One part holds the insides of a 160 mm ball-shaped robot. Datum: ball centre, z out of the face, y up.

- Display: glass 121 x 76 x 1.1, front at z = 16.5; body 120 x 75 x 3.9; 1 mm tape behind. Tails leave backward at y = -35, within x = ±20. 50 N push.
- Gasket: 1.5 mm foam, squeezed to 1 mm between the front shell's land at z = 17.5 and the glass and deck.
- Front shell: 6 mm bosses end at z = 16.5, at (±48, 50), (±50, -48); 2.9 screws from behind.
- Rear shell: bears at z = -16, at (±54, 36), (±50, -33); 2.9 screws.
- Main board: front at z = 0.3, 2.2 screws at (±37, 35), (±37, -23).
- Speakers: 28 x 9, upright, x = ±67.5; ears at z = 10, 2.2 screws at y = ±18. Cloth 0.3 thick over them.
- Battery box: 55.6 wide, y = -58.9 to -45.2, z = -27.5 to 33.3, open upward; 2.9 screws at (±32, -51), bearing at z = 14.5. Close it against fire.
- Button lead: passes at (-11, 48).

3,000 yearly.

It helps to shut in a lithium cell, so it is flame-retardant ABS. With this many bosses in one piece it is injection moulded, and all of them point along z, so a two-plate mould is enough.

The display lies in a tray with 1.9 mm walls and about 0.4 mm of play round the glass. A window lets the tails through. Round the tray runs a 2 mm deck, with sound openings, a notch for the button's lead and a window for the battery box. A roof covers the box's open side. It is 2.3 mm thick at the deck, and its draft thins it to 1.6 mm at the back end, so the ABS must be a grade that holds its V-0 rating at 1.5 mm.

Four posts, 24.5 mm long, reach back to the rear shell. Of a 50 N push on the display's middle they see about 12.5 N each if they carry it alone. Gussets steady them, and core pins hollow them from the front so that they don't sink.

Two collars, 3 mm high, catch the front shell's upper bosses. One is round and places the part; the other is lengthened by 0.8 mm and only stops it turning.

CAD program (CadQuery, mm):

```python
"""Carrier. A tray for the display, with a deck round it and the battery's roof below it; its back carries speakers, main board and the posts for the rear shell."""

import math
import cadquery as cq

BALL_R = 80
DRAFT = 1
RIB_DRAFT = 0.5
RIB = 1.1  # the posts' gussets are 0.3 thicker at the root and 0.1 thinner at the tip
ROOT_ROUND = 0.6
LEAD_IN = 0.6  # chamfers at the mouths of pockets and on the bosses that enter the collars
LAND_Z = 17.5  # the gasket's seat behind the window
WELLS = [(side * x, y) for x, y in ((54, 36), (50, -33)) for side in (-1, 1)]  # unlike pairs: the back fits one way only
SCREW_L = 9.5
PILOT_D = 2.3
CLEAR_D = 3.4
BOSS_D = 6
SMALL_L = 6.5
SMALL_PILOT_D = 1.75
SMALL_BOSS_D = 4.6
GLASS_W, GLASS_H, GLASS_T, GLASS_R = 121, 76, 1.1, 2
PANEL_T = 3.9
SQUEEZE = 1 / 3  # share of its thickness that each foam gives, at about 50 kPa
GASKET_T = 1.5
TAPE_T = 1  # double-sided acrylic foam tape
DECK_Z = LAND_Z - GASKET_T * (1 - SQUEEZE)  # front of glass and carrier
PANEL_Z = DECK_Z - GLASS_T - PANEL_T
TRAY_T, TRAY_PLAY, DECK_R, DECK_TOP, DECK_BOTTOM = 2, 0.3, 75, 55, -65
FLOOR_Z = PANEL_Z - TAPE_T
BACK_Z = FLOOR_Z - TRAY_T
CARRIER_SCREWS = [(side * x, y) for x, y in ((48, 50), (50, -48)) for side in (-1, 1)]
COLLAR_H, COLLAR_T, COLLAR_PLAY = 3, 1.3, 0.25  # two collars take the upper bosses of the front shell, before the gasket touches
POST_D = 7
POST_Z = -16
POST_CORE_D = 3.2
GUSSET_L, GUSSET_H = 17, 16
FLEX_SLOT_W = 42
FLEX_SLOT_H = 11
FLEX_SLOT_Y = -32.3
NOTCH_W, NOTCH_Y = 10, 44  # the button's lead is plugged in through the deck
SPEAKER_X = 67.5
SPEAKER_H = 5
SPEAKER_EAR_Y = 18
SPEAKER_EAR_T = 1.5
RING_T = 1.5
MOUTH_X, MOUTH_W, MOUTH_L = 66.9, 5, 23  # the sound's way through the deck
CLOTH_T, CLOTH_X, CLOTH_R, CLOTH_H = 0.3, 61.4, 74.6, 32
SPEAKER_Z = DECK_Z - TRAY_T - RING_T * (1 - SQUEEZE)
SPEAKER_SEAT_Z = SPEAKER_Z - SPEAKER_H + SPEAKER_EAR_T
SPEAKER_SCREWS = [(sx * SPEAKER_X, sy * SPEAKER_EAR_Y) for sx in (1, -1) for sy in (-1, 1)]
CELL_T = 10
CELL_L = 53
CELL_Y = -51
CELL_Z = 31
CELL_PLAY, CELL_SWELL, CELL_LEAD_ROOM = 0.8, 1, 4  # it is taped down by one broad face; nothing touches its other faces, its tabs or its board
BAY_Z, BAY_T, BAY_PLAY = DECK_Z - TRAY_T, 1.5, 0.2  # its tray slides through the deck, under a roof that shuts the fire enclosure
BAY_FRONT, BAY_BACK = CELL_Z + CELL_PLAY + BAY_T, CELL_Z - CELL_L - CELL_LEAD_ROOM - BAY_T
BAY_W = 55.6
BAY_BOTTOM = -58.9
ROOF_Y, ROOF_T = CELL_Y + CELL_T / 2 + CELL_SWELL, 2.3
EAR_X = 32
MAIN_Y = 6
MAIN_Z = 0.3
MAIN_HOLES = [(x, y) for x in (-37, 37) for y in (-29, 29)]
SWITCH_SOCKET_AT = (-11, 4.5)  # the button lead's socket: only its x is used here, for the notch


def slope(degrees):
    return math.tan(math.radians(degrees))


def level(z, x=0, y=0):
    return cq.Workplane("XY", origin=(x, y, z))


def rounded(w, h, r):
    return cq.Sketch().rect(w, h).vertices().fillet(r)


def peg(x, y, d, tip, root, draft=DRAFT):
    """A round boss or core pin along z: d across at its tip, growing by the draft toward its root."""
    way, long = math.copysign(1, root - tip), abs(root - tip)
    return cq.Solid.makeCone(d / 2, d / 2 + long * slope(draft), long, cq.Vector(x, y, tip), cq.Vector(0, 0, way))


def pilot(x, y, d, mouth, floor):
    """The cored hole in which a screw forms its thread."""
    return peg(x, y, d, mouth, floor, -RIB_DRAFT)


def cloth_bed(more):
    left, half, r = CLOTH_X - more, CLOTH_H / 2 + more, CLOTH_R + more
    right = math.sqrt(r**2 - half**2)
    return (
        level(DECK_Z)
        .moveTo(left, -half)
        .lineTo(right, -half)
        .threePointArc((r, 0), (right, half))
        .lineTo(left, half)
        .close()
        .extrude(-CLOTH_T)
        .edges("|Z")
        .fillet(1)
    )


def carrier_front_cuts():
    """The display's pocket with its lead-in and the window for its tails, the cloths' beds and the cores of the four posts."""
    bed = cloth_bed(0.6)
    grown = 2 * TRAY_PLAY + 2 * (DECK_Z - FLOOR_Z) * slope(DRAFT)
    pocket = level(DECK_Z).placeSketch(rounded(GLASS_W + grown, GLASS_H + grown, GLASS_R)).extrude(FLOOR_Z - DECK_Z, taper=DRAFT)
    lead_in = (
        level(DECK_Z)
        .placeSketch(rounded(GLASS_W + grown + LEAD_IN, GLASS_H + grown + LEAD_IN, GLASS_R + LEAD_IN / 2))
        .extrude(-2 * LEAD_IN, taper=25)
    )
    window = level(FLOOR_Z, 0, FLEX_SLOT_Y).placeSketch(rounded(FLEX_SLOT_W, FLEX_SLOT_H, 2)).extrude(-TRAY_T, taper=20)
    cores = [cq.Workplane(obj=peg(x, y, POST_CORE_D, POST_Z + SCREW_L, FLOOR_Z)) for x, y in WELLS]
    return [pocket, lead_in, window, bed, bed.rotate((0, 0, 0), (0, 0, 1), 180), *cores]


def carrier_deck_pilots():
    """The pilots that reach into the deck from the back: for the battery tray and the speakers."""
    tray = [pilot(side * EAR_X, CELL_Y, PILOT_D, BAY_Z, BAY_Z + SCREW_L - 1.5) for side in (-1, 1)]
    return tray + [pilot(x, y, SMALL_PILOT_D, SPEAKER_SEAT_Z, SPEAKER_SEAT_Z + SMALL_L - 1) for x, y in SPEAKER_SCREWS]


def collar(long):
    """Takes a boss of the front shell; a long one only stops the turning."""
    bore = BOSS_D + COLLAR_PLAY
    part = cq.Workplane("XY")
    for d in (bore + 2 * COLLAR_T, bore):
        part = part.slot2D(d + long, d) if long else part.circle(d / 2)
    part = part.extrude(COLLAR_H)
    mouth = part.faces(">Z").val().innerWires()[0]
    return part.newObject(mouth.Edges()).chamfer(COLLAR_T - 0.5)


tub_w, tub_h = (size + 2 * (TRAY_PLAY + TRAY_T) for size in (GLASS_W, GLASS_H))

carrier = (
    level(DECK_Z)
    .circle(DECK_R)
    .extrude(-TRAY_T)
    .intersect(level(DECK_Z, 0, DECK_BOTTOM).box(2 * BALL_R, DECK_TOP - DECK_BOTTOM, 4 * TRAY_T, centered=(True, False, True)))
    .cut(level(DECK_Z, SWITCH_SOCKET_AT[0], DECK_TOP).placeSketch(rounded(NOTCH_W, 2 * (DECK_TOP - NOTCH_Y), 2)).extrude(-TRAY_T))
    .cut(  # the battery tray's window
        level(DECK_Z, 0, BAY_BOTTOM - BAY_PLAY)
        .rect(BAY_W + 2 * BAY_PLAY, ROOF_Y - BAY_BOTTOM + BAY_PLAY, centered=(True, False))
        .extrude(-TRAY_T)
    )
    .cut(level(DECK_Z).pushPoints([(-MOUTH_X, 0), (MOUTH_X, 0)]).slot2D(MOUTH_L, MOUTH_W, 90).extrude(-TRAY_T))
    .union(level(DECK_Z).placeSketch(rounded(tub_w, tub_h, GLASS_R + TRAY_T)).extrude(BACK_Z - DECK_Z, taper=DRAFT))
)

for start, end in ((DECK_Z, BAY_FRONT), (BAY_Z, BAY_BACK)):  # roof
    carrier = carrier.union(
        level(start, 0, ROOF_Y).rect(BAY_W, ROOF_T, centered=(True, False)).extrude(end - start, taper=RIB_DRAFT)
    )

bosses = [(side * EAR_X, CELL_Y, BOSS_D, BAY_Z + SCREW_L, DECK_Z) for side in (-1, 1)]
bosses += [(x, y, SMALL_BOSS_D, SPEAKER_SEAT_Z, BAY_Z) for x, y in SPEAKER_SCREWS]
bosses += [(x, MAIN_Y + y, SMALL_BOSS_D, MAIN_Z, BACK_Z) for x, y in MAIN_HOLES]
for x, y, d, tip, root in bosses:
    # the edge where the boss meets its wall
    root_edge = cq.selectors.BoxSelector((x - 0.5, y - 0.5, root - 0.1), (x + 0.5, y + 0.5, root + 0.1))
    carrier = carrier.union(cq.Workplane(obj=peg(x, y, d, tip, root))).edges(root_edge).fillet(ROOT_ROUND)
for hole in [*carrier_deck_pilots(), *(pilot(x, MAIN_Y + y, SMALL_PILOT_D, MAIN_Z, BACK_Z) for x, y in MAIN_HOLES)]:
    carrier = carrier.cut(cq.Workplane(obj=hole))

for x, y in WELLS:
    gusset = (
        level(BACK_Z, x, y)
        .rect(GUSSET_L, RIB + 0.3)
        .workplane(offset=-GUSSET_H)
        .rect(POST_D - 1, RIB - 0.1)
        .loft(ruled=True)
    )
    carrier = (
        carrier.union(cq.Workplane(obj=peg(x, y, POST_D, POST_Z, BACK_Z)))
        .union(gusset)
        .cut(cq.Workplane(obj=pilot(x, y, PILOT_D, POST_Z, POST_Z + SCREW_L)))
    )

for (x, y), long in zip(CARRIER_SCREWS, (0, 0.8)):
    carrier = carrier.union(collar(long).translate((x, y, DECK_Z)))
carrier = carrier.cut(level(DECK_Z).pushPoints(CARRIER_SCREWS).circle(CLEAR_D / 2).extrude(-TRAY_T))
for tool in carrier_front_cuts():
    carrier = carrier.cut(tool)

result = carrier
```
